Six small supports keep the deck of a flat robot at its height near the edges.

- Span the 62.9 mm from the floor plate's upper face to the deck's underside.
- Both plates are 3 mm thick and have countersunk holes for M3 screws on the support's axis. The deck must come off again for service.
- Screws reach 7 mm into the support from below and 5 mm from above.
- Nothing may stand more than 6 mm from the axis, because a battery hatch passes there.
- On the bench the robot may lie on its deck, with all its 280 N on one support.
- Inside the body, but damp.

The shop needs 150 a year.

A length of round bar does all of this. Bright 6061 bar of 9.525 mm needs no turning on its outside; it is faced to 62.9 mm, chamfered 0.4 mm and tapped at both ends. Its radius of 4.8 mm leaves 1.2 mm to the hatch.

The threads are M3, 8 mm deep, so the longer screw tightens on its head before it reaches the end of the thread. About 3.3 mm of metal remains round each thread.

Strength does not decide the diameter. At the threaded end 280 N acts on pi/4 x (9.525² - 3²) = 64 mm², or 4.4 MPa. The bar could be thinner, but this size gives the plates a broad face to sit on. Both ends are alike, so it cannot be fitted upside down.

The part in CadQuery (millimetres):

```python
"""Deck post."""

import cadquery as cq

PITCH = {2: 0.4, 2.5: 0.45, 3: 0.5, 4: 0.7, 5: 0.8, 6: 1, 8: 1.25}
LEAD = 0.4  # lead-in chamfer
DECK_Z = 100
BELLY_Z = 31
SHEET = 3.04
UNDER_Z, FLOOR_Z = DECK_Z - SHEET, BELLY_Z + SHEET
ROOM = UNDER_Z - FLOOR_Z
POST_D = 9.525


def tapped(body, end, m, depth):
    """A blind thread, with its core hole three pitches deeper."""
    body = body.faces(end).workplane().hole(m, depth)
    return body.faces(end).workplane().hole(m - PITCH[m], depth + 3 * PITCH[m])


def make_deck_post():
    post = (
        cq.Workplane("XY")
        .circle(POST_D / 2)
        .extrude(ROOM)
        .faces("<Z or >Z")
        .edges()
        .chamfer(LEAD)
    )
    for end in ("<Z", ">Z"):
        post = tapped(post, end, 3, 8)
    return post


result = make_deck_post()
```
